Two battery cells lie side by side with their axes 18.8 mm apart, and this part joins the positive cap of one, 6.6 mm across, to the flat negative end of the other, both in one plane. It carries 15 A for two minutes and is laser welded to each cell. Taking the midpoint between the axes as datum, a thin sensing wire, 0.9 mm across, is to be soldered on 7 mm above it; ribs of the housing limit the height to 6.7 mm above the axes, except within 6 mm either side of the middle, where 9 mm is free. Yearly need: 30,000.

The part is a flat strip of nickel-plated copper, 27 × 12 × 0.3 mm. Its section of 3.6 mm² carries 15 A at 4.2 A/mm². Over the 18.8 mm between the cells it loses about 20 mW.

At 27 mm long it reaches 4.1 mm past each axis, enough to cover the cap's 3.3 mm radius. At 12 mm wide it stays below the ribs.

The sensing wire gets a lug 3 mm wide in the free middle, with a 1 mm hole at the 7 mm position and 1 mm of metal beyond it. The wire is soldered there, away from the welds.

A laser weld passes no current through the strip, so it needs no slit between weld spots. One stroke of a compound die pierces and blanks it. Corners are rounded to 1 mm, and plating follows.

The part in CadQuery (millimetres):

```python
"""Bridge strip. The origin is midway between the cells' axes; -Y is up, so the lug points to -Y."""

import cadquery as cq

STRIP_T, STRIP_W, STRIP_R = 0.3, 12, 1
BRIDGE_L, LUG_W, LUG_L, LUG_HOLE, LUG_Y = 27, 3, 2.5, 1, -7

lug = (
    cq.Workplane("XY")
    .center(0, -STRIP_W / 2)
    .rect(LUG_W, 2 * LUG_L)
    .extrude(STRIP_T)
    .edges("|Z")
    .fillet(STRIP_R)
)

bridge = (
    cq.Workplane("XY")
    .rect(BRIDGE_L, STRIP_W)
    .extrude(STRIP_T)
    .edges("|Z")
    .fillet(STRIP_R)
    .union(lug)
    .edges("|Z")
    .edges(
        cq.selectors.BoxSelector(
            (-LUG_W, -STRIP_W / 2 - 0.1, -STRIP_T),
            (LUG_W, -STRIP_W / 2 + 0.1, 2 * STRIP_T),
        )
    )
    .fillet(STRIP_R / 2)
    .faces(">Z")
    .workplane(origin=(0, LUG_Y, 0))
    .hole(LUG_HOLE)
)

result = bridge
```
